A one-way coupling is needed between a gear motor and the spool above it: it drives the spool clockwise, seen from above, slips in the other sense, and takes hold again within 45°. Measured from the face of the motor's mounting plate, the 4 mm shaft ends at 10 mm and has a flat 1.5 mm from its centre from 2 mm up; the spool brings two 2 mm pins, 7 mm from the axis, that reach 1.2 mm below a floor at 11.5 mm, inside a skirt of 18.5 mm bore. A 6 mm rod crosses 10.5 mm off the axis with its centre at 6 mm, and must stay clear. The coupling carries 1 N m, is pressed by a light spring, and is needed 900 times a year.

The shaft's flat sets the material. At 1 N m the pressure at its edge is at most 3 × 1000/(1.32² × 5) = about 345 MPa, with 1.32 mm the flat's half width and 5 mm what the set screw's hole leaves of its 8 mm length. Hardened 42CrMo4 carries that and resists wear from the slipping pins.

The dog is turned, and a D-shaped hole is broached through it. It seats on the end of the flat, and an M3 set screw on the flat holds it. A 10 mm hub leaves 2.5 mm to the rod. Above it a rim, 18 mm across and 2.5 thick, runs inside the spool's skirt.

Eight pockets are milled in the face, one every 45°. Each is 1.3 mm deep, with one steep end that drives a pin and a ramp that lets it slip out. They take 5.2 mm of each 5.5 mm of the pins' circle, so no more would fit. The two pins share the torque at 1000/14 = 71 N each.

The model, in build123d:

```python
"""Drive dog."""

from build123d import *

ON = (Align.CENTER, Align.CENTER, Align.MIN)
CUT = Mode.SUBTRACT
ALONG_X = Rot(Y=90)
SHEET = 2
LEAD_IN = 0.3
SHAFT_D, SHAFT_L, SHAFT_FLAT, FLAT_L = 4, 12, 1.5, 8
DOG_Z, DOG_FACE, DOG_HUB, DOG_D, DOG_T, DOG_PLAY = SHAFT_L - FLAT_L - SHEET, 11.5, 10, 18, 2.5, 0.06
SET_SCREW_Z = 5.5
POCKETS, POCKET_W, POCKET_DEEP, POCKET_FLAT, POCKET_L, POCKET_HEADING = 8, 2.5, 1.3, 0.3, 2.7, -101
PIN_AT = 7


def turned(outline):
    """A round piece from its outline of radius, z."""
    with BuildPart() as piece:
        with BuildSketch(Plane.XZ):
            Polygon(*outline, align=None)
        revolve(axis=Axis.Z)
    return piece.part


def flatted_circle(d, flat):
    """A circle with a flat on its +x side, so far from the centre."""
    with BuildSketch() as section:
        Circle(d / 2)
        with Locations((flat, 0)):
            Rectangle(d, d, align=(Align.MIN, Align.CENTER), mode=CUT)
    return section.sketch


def ratchet_pocket():
    """Steep about its origin, and rising along x to the dog's face."""
    with BuildPart() as pocket:
        for z, length in ((-POCKET_DEEP, POCKET_FLAT), (0, POCKET_L)):
            with BuildSketch(Plane.XY.offset(z)):
                with Locations((length / 2, 0)):
                    SlotCenterToCenter(length, POCKET_W)
        loft(ruled=True)
    return pocket.part


hub, rim, under = DOG_HUB / 2, DOG_D / 2, DOG_FACE - DOG_T
with BuildPart() as dog:
    add(turned([(0, DOG_Z), (hub - LEAD_IN, DOG_Z), (hub, DOG_Z + LEAD_IN), (hub, under), (rim - LEAD_IN, under), (rim, under + LEAD_IN),
                (rim, DOG_FACE - LEAD_IN), (rim - LEAD_IN, DOG_FACE), (0, DOG_FACE)]))
    extrude(flatted_circle(SHAFT_D + DOG_PLAY, SHAFT_FLAT + DOG_PLAY / 2), amount=DOG_FACE, mode=CUT)
    with PolarLocations(PIN_AT, POCKETS):
        with Locations(Pos(0, 0, DOG_FACE) * Rot(Z=POCKET_HEADING)):
            add(ratchet_pocket(), mode=CUT)
    with Locations(Pos(0, 0, SET_SCREW_Z) * ALONG_X):
        Cylinder(1.5, DOG_HUB, align=ON, mode=CUT)

result = dog.part
```
